A spray nozzle hangs below each of four rotors on a hollow rod. Heights are measured down from the arm's axis.

At the top the rod sits in a rubber socket with a bore of 15.6 mm, from 46 to 70. Two rubber nubs, 4 mm across, face each other in that bore at 54, square to the arm, and should catch in the rod. They stand 0.8 mm into the bore. At the bottom the nozzle's slit collar clamps on a 16 mm round; the rod ends against the nozzle at 185.

A 6 mm hose slants down from the arm side, enters the rod near 79 and runs inside it to the nozzle. The rod carries the nozzle, about 42 g, and gets knocked by crops. It is constantly wet with pesticide. 8,000 rods a year.

The load is tiny, so the neighbours and the hose settle this part. I saw it from drawn 6061-T6 tube, 16 mm outside with a 1 mm wall. The 14 mm bore leaves room for the 6 mm hose to straighten, and the round outside suits both socket and clamp without machining. The length is 185 - 46 = 139 mm.

Through both walls, 8 mm from the top, goes a 4 mm hole for the socket's nubs, so the rod does not slip out at a light pull. The nubs are soft and low, and the rod is pushed in past them, so a crop that pulls hard enough can still draw it out. How hard is still to be measured, on a wet socket. The hose enters through an 11 mm hole in one wall only. That is wide enough for it to come in at a slant, and the hole starts 3.5 mm below the rubber. The opposite wall stays whole.

Spray runs down the slanting hose into the rod. Without a drain, about 13 ml could stand between the nozzle and the lower edge of the hose's hole, to spill on whoever takes the nozzle off. A 3 mm hole at 169 lets it out, in the same wall as the hose's hole and just above the nozzle's collar, which reaches up to 171. Less than 2 ml stays behind.

Tumbling takes the burrs off the hole that the hose rubs on, and anodising protects the tube from the spray.

The part in build123d (millimetres):

```python
"""Drop rod. Its lower end, 185 below the arm's axis, is at z = 0, and z points up. The hose comes in from -x."""

import math
from build123d import *

ROD_D, ROD_WALL, ROD_TOP, ROD_END, ROD_PORT_Z = 16, 1, -46, -185, -79
NUB_D = 4
NUB_Z = -54
ROD_DRAIN_D, ROD_DRAIN_Z = 3, -169  # just above the nozzle's collar
X, Y, Z = Vector(1, 0, 0), Vector(0, 1, 0), Vector(0, 0, 1)
CUT = Mode.SUBTRACT


def slope(angle):
    return math.tan(math.radians(angle))


def pegs(places, way, d, length, draft=0, mode=Mode.ADD):
    """Round bosses of diameter d at their foot."""
    tip = d / 2 - length * slope(draft)
    planes = [Plane(Vector(at), z_dir=way) for at in places]
    add([Solid.make_cone(d / 2, tip, length, p) if draft else Solid.make_cylinder(d / 2, length, p) for p in planes], mode=mode)


def peg(at, way, d, length, draft=0):
    pegs([at], way, d, length, draft)


def holes(places, way, d, depth, draft=0):
    pegs(places, way, d, depth, draft, CUT)


def hole(at, way, d, depth, draft=0):
    holes([at], way, d, depth, draft)


def tube(outside, bore, length):
    with BuildPart(mode=Mode.PRIVATE) as piece:
        peg((0, 0, 0), Z, outside, length)
        hole((0, 0, 0), Z, bore, length)
    return piece.part


with BuildPart() as rod:
    add(tube(ROD_D, ROD_D - 2 * ROD_WALL, ROD_TOP - ROD_END))
    hole((0, 0, ROD_PORT_Z - ROD_END), -X, 11, ROD_D)  # the hose goes in here
    hole((0, -ROD_D / 2, NUB_Z - ROD_END), Y, NUB_D, ROD_D)
    hole((0, 0, ROD_DRAIN_Z - ROD_END), -X, ROD_DRAIN_D, ROD_D)  # lets out what runs in along the hose

result = rod.part
```
